Needed 100 times a year: the firm seat behind a massage robot's soft silicone palm, which gets oil and wet wiping and must release the palm for replacement. It stands on an oval metal face of 74 x 70 mm with M4 threads, 7.5 mm deep, at (±23, 0) and (0, ±18) mm from the centre, where the palm's 11.8 mm stud passes through. The palm contains a flat steel leaf that lies 12 mm off the metal face, has 7.6 mm holes over the four threads and needs support to at least x = 45 mm; 60 N may press on its end at x = 78 mm. The silicone's rim must be held all round, and the leaf must not slide or turn.

Silicone has to snap on and peel off many times, so the seat needs a smooth undercut in a material that oil doesn't attack. Acetal does that and is light. At 100 a year it is milled; a mould wouldn't pay.

The plate is 98 x 74 mm and 6 mm thick, and covers the metal face. On it stands a tongue of 84 x 56 mm, 6 mm high. Below its top lip of 1.5 mm the tongue is 0.8 mm smaller all round, and the silicone's rim snaps in there.

The tongue reaches x = 47 mm. With 60 N on the leaf's end, its edge bears 60 × 78 / 47 = 100 N, and the stud pulls with 40 N.

The M4 heads are sunk by only 2 mm. The other 2 mm stand up through the leaf's holes and key it without extra pins. A 12.2 mm hole passes the stud, and the edge on the barrel's side is rounded by 3 mm.

CAD program (build123d, mm):

```python
"""Backing plate."""

from collections import namedtuple
from build123d import *

STUD_R = 6
PLATE_L, PLATE_W, PLATE_T, PLATE_X = 98, 74, 6, 5
TONGUE_L, TONGUE_W, TONGUE_H, TONGUE_LIP, TONGUE_GROOVE = 84, 56, 6, 1.5, 0.8  # the palm's rim snaps in behind the tongue
PITCH = {2: 0.4, 2.5: 0.45, 3: 0.5, 4: 0.7, 5: 0.8, 6: 1, 8: 1.25, 10: 1.5}
CLEAR = {2: 2.4, 2.5: 2.9, 3: 3.4, 4: 4.5, 5: 5.5, 6: 6.6, 8: 9, 10: 11}
SINK = {2: 4.4, 2.5: 5, 3: 6.2, 4: 8, 5: 9.5, 6: 11}
DOWN = (Align.CENTER, Align.CENTER, Align.MAX)
Holes = namedtuple("Holes", "places d depth tapped blind sink reamed", defaults=(False, False, None, False))


def drill(*kinds):
    """Cuts holes into the part that is being built. A blind thread is drilled two pitches deeper."""
    for h in kinds:
        with Locations(*h.places):
            Cylinder(h.d / 2, h.depth, align=DOWN, mode=Mode.SUBTRACT)
            if h.tapped and h.blind:
                Cylinder((h.d - PITCH[h.d]) / 2, h.depth + 2 * PITCH[h.d], align=DOWN, mode=Mode.SUBTRACT)
            if h.sink:
                Cylinder(h.sink[0] / 2, h.sink[1], align=DOWN, mode=Mode.SUBTRACT)


PLATE_SCREWS = [(23, 0), (0, 18), (-23, 0), (0, -18)]
BLADE_Z = PLATE_T + TONGUE_H
KEY_H = 2


def plate_holes():
    return dict(screw=Holes([Pos(x, y, BLADE_Z) for x, y in PLATE_SCREWS], CLEAR[4], BLADE_Z, sink=(SINK[4], 4 - KEY_H)),
                stud=Holes([Pos(0, 0, BLADE_Z)], 2 * STUD_R + 0.2, BLADE_Z))


def tongue():
    neck = TONGUE_H - TONGUE_LIP
    with BuildPart() as boss:
        for z, high, inset in ((PLATE_T, neck, TONGUE_GROOVE), (PLATE_T + neck, TONGUE_LIP, 0)):
            with BuildSketch(Plane.XY.offset(z)), Locations((PLATE_X, 0)):
                SlotOverall(TONGUE_L - 2 * inset, TONGUE_W - 2 * inset)
            extrude(amount=high)
    return boss.part


with BuildPart() as plate:
    with BuildSketch(), Locations((PLATE_X, 0)):
        SlotOverall(PLATE_L, PLATE_W)
    extrude(amount=PLATE_T)
    fillet(plate.edges().group_by(Axis.Z)[0], 3)
    add(tongue())
    drill(*plate_holes().values())

result = plate.part
```
